A camera hood on a field machine needs closing at the rear, below its cross beam, against sunlight and thrown soil. Heights are above the soil; distances are ahead of the beam's front face.

The beam is 100 deep, with its underside at 702. End plates stand 1,920 apart. Hoses run across, their near side 143 ahead, and nothing may block the cameras beyond them. The wall carries:

- a terminal box 50 deep, M5 screws at x = ±90, height 630
- an air manifold 30 deep, M5 at ±110, height 530
- a rubber skirt, five M5 at a pitch of 450, height 348
- four hoses in grommets for 30 mm holes, at x = −675, −335, 135 and 475, height 590

All this weighs about 5 kg, or 125 N on a bump. Make 40 a year.

This is a light screen 1.9 m wide, so one folded sheet does it: 3 mm mild steel, laser cut with all its holes, then bent once.

The upright part stands 73 ahead of the beam. With 3 of sheet and the 50 deep terminal box, everything ends at 126, which leaves 17 to the hoses. The wall reaches down to 330, which gives the skirt's screws 18 of edge.

At the top the sheet turns back and lies under the beam, overlapping it by 32. That flange locates the wall and takes its weld. It also stiffens the upper edge, while welds to the end plates hold both sides. The 125 N is small for sheet held on three sides.

The hose holes are 30, as the grommets ask. The box and manifold have 5.5 holes, while the skirt's five are 6.6, since they must line up over 1.8 m. The bend's inner radius equals the thickness.

CAD program (build123d, mm):

```python
"""Lower wall. x runs across from the middle, y forward and z up from the soil; the beam's front face is at y = 102."""

from math import radians, tan
from build123d import *

CHEEK_X = 960
SKIN_T = 3
BEAM = 60
REAR_BEAM_Z = 732
WALL_Y, WALL_FOOT = 175, 330
SKIRT_SCREWS_X = range(-900, 901, 450)
SKIRT_Z = 348
HOSE_OFFSET, HOSE_Z = -100, 590
CASES = {"Job computer": (260, 180, 70), "Modem": (110, 80, 30), "Converter": (130, 90, 45), "Fuse block": (120, 60, 40),
         "Stop relay": (60, 50, 50), "Main relay": (70, 50, 55), "Relay box": (70, 50, 50), "Camera": (70, 60, 75), "LED bar": (250, 50, 35),
         "Height sensor": (40, 40, 48), "Junction box": (160, 90, 50), "Air rail": (200, 30, 30),
         "Valve block": (170, 120, 130), "Air service unit": (110, 60, 150)}
EAR = 10
ON_WALL = {"Junction box": (0, 630), "Air rail": (0, 530)}
ROWS = (-575, -235, 235, 575)
Y = Vector(0, 1, 0)
Z = Vector(0, 0, 1)
ON_BASE = (Align.CENTER, Align.CENTER, Align.MIN)


def outline(*corners):
    """A face through corners (u, v) or (u, v, radius)."""
    points, edges, ends = [Vector(*c[:2]) for c in corners], [], []
    for k, corner in enumerate(corners):
        here = points[k]
        back, ahead = (points[k - 1] - here).normalized(), (points[(k + 1) % len(points)] - here).normalized()
        reach = corner[2] / tan(radians(back.get_angle(ahead) / 2)) if len(corner) > 2 else 0
        ends.append((here + back * reach, here + ahead * reach, -back))
    for k, (start, end, heading) in enumerate(ends):
        if (start - ends[k - 1][1]).length > 1e-6:
            edges.append(Edge.make_line(ends[k - 1][1], start))
        if (end - start).length > 1e-6:
            edges.append(Edge.make_tangent_arc(start, heading, end))
    face = Face(Wire(edges))
    return face if face.normal_at().Z > 0 else -face


def beside(path, gap):
    """The open path moved to its left by gap; its corner radii follow."""
    points, moved = [Vector(*c[:2]) for c in path], []
    for k, corner in enumerate(path):
        a = (points[max(k, 1)] - points[max(k, 1) - 1]).normalized()
        b = (points[k + 1] - points[k]).normalized() if k + 1 < len(path) else a
        at = points[k] + Z.cross(a + b) * (gap / (1 + a.dot(b)))
        moved.append((at.X, at.Y, *[r - gap * (1 if a.cross(b).Z > 0 else -1) for r in corner[2:]]))
    return moved


def folded(t, *path):
    """The section of a sheet that lies to the left of the path; the radii are those of the path's own face."""
    return outline(*path, *beside(path, t)[::-1])


def drill(d, way, depth, *points):
    with Locations(*[Plane(p, z_dir=way) for p in points]):
        Cylinder(d / 2, depth, align=ON_BASE, mode=Mode.SUBTRACT)


def ears(name, at=(0, 0)):
    """The two screws of a bought case."""
    return [(at[0] + side * (CASES[name][0] / 2 + EAR), at[1]) for side in (-1, 1)]


top = REAR_BEAM_Z - BEAM / 2 - SKIN_T
with BuildPart() as wall:
    extrude(Plane.YZ * folded(SKIN_T, (70, top), (WALL_Y, top, SKIN_T), (WALL_Y, WALL_FOOT)), CHEEK_X, both=True)
    drill(30, Y, SKIN_T, *[(x + HOSE_OFFSET, WALL_Y, HOSE_Z) for x in ROWS])
    drill(6.6, Y, SKIN_T, *[(x, WALL_Y, SKIRT_Z) for x in SKIRT_SCREWS_X])
    drill(5.5, Y, SKIN_T, *[(x, WALL_Y, z) for name, at in ON_WALL.items() for x, z in ears(name, at)])

result = wall.part
```
